The front opening of an outdoor inverter housing of aluminium sheet needs a flat frame for the cover to close on. Measure from the middle of the opening. The housing wall behind the frame is 734 × 550 mm outside, with 25 mm corners, and 1.9 mm thick.

The cover is held by eight M5 screws at x 0 and ±345, z 0 and ±253.5, with none in the middle. At each screw a dimple with a flat land 14 mm across rests on the frame and holds the cover's inside 2.8 mm away from it. The screws float by 0.75 mm. A foam gasket 4 mm thick lies 3 to 10.5 mm in from the outer edge.

Boards go in through the opening, and a screwdriver must pass straight back at x -327, z -1. IP66, salt air. We build 20,000 housings a year, each with one frame.

The cover's dimples set the gasket's squeeze, (4 - 2.8) / 4 = 30%, but only if every one of them lands on solid metal. That decides the frame's shape.

A plain rim 16 mm wide carries the gasket and leaves the opening 702 × 518 mm. But it stops 6 mm short of the side screws, whose dimples would have hardly any metal to land on. So a lug 24 mm wide backs the screw in the middle of each side, and a 34 mm gusset backs each corner screw. The left lug stops at x -333, 6 mm clear of the screwdriver's axis.

The frame is blanked from 3.04 mm 5052 sheet, which welds to the wall and stands salt air. At this volume the die pays. The eight 6.4 mm holes for pressed-in blind nuts are not pierced with the blank. They are drilled through a jig after welding, because the seams shrink and could use up the 0.75 mm of float.

CAD program (build123d, mm):

```python
"""Rim frame, drawn as seen from the front: the brief's z is y here, and z runs from the wall (0) toward the cover."""

from build123d import *

CUT = Mode.SUBTRACT


def grid(xs, ys):
    return [(x, y) for y in ys for x in xs]


def row(middle, pitch, count):
    return [middle + pitch * (k - (count - 1) / 2) for k in range(count)]


PLATE = 3.04
CLINCH = {4: (5.4, 7.9, 2), 5: (6.4, 8.7, 2), 6: (8.7, 11, 4)}  # hole, body, height
COVER_SCREWS = [spot for spot in grid(row(0, 345, 3), row(0, 253.5, 3)) if spot != (0, 0)]
HOUSING_W = 734
HOUSING_H = 550
HOUSING_R = 25
RIM_W = 16
RIM_GUSSET = 34
RIM_LUG = 24


def rectangles(width, height, radius=0, spots=((0, 0),), on=Plane.XY):
    with BuildSketch(on) as sketch:
        with Locations(*spots):
            if radius:
                RectangleRounded(width, height, radius)
            else:
                Rectangle(width, height)
    return sketch.sketch


def circles(diameter, spots=((0, 0),), on=Plane.XY):
    with BuildSketch(on) as sketch:
        with Locations(*spots):
            Circle(diameter / 2)
    return sketch.sketch


def rim_blank():
    with BuildPart() as frame:
        extrude(rectangles(HOUSING_W, HOUSING_H, HOUSING_R), PLATE)
        with BuildSketch() as opening:
            Rectangle(HOUSING_W - 2 * RIM_W, HOUSING_H - 2 * RIM_W)
            chamfer(opening.vertices(), RIM_GUSSET)
            with Locations(*[spot for spot in COVER_SCREWS if 0 in spot]):
                Rectangle(RIM_LUG, RIM_LUG, mode=CUT)
            fillet(opening.vertices(), 6)
        extrude(amount=PLATE, mode=CUT)
    return frame.part


with BuildPart() as frame:
    add(rim_blank())
    extrude(circles(CLINCH[5][0], COVER_SCREWS), PLATE, mode=CUT)

result = frame.part
```
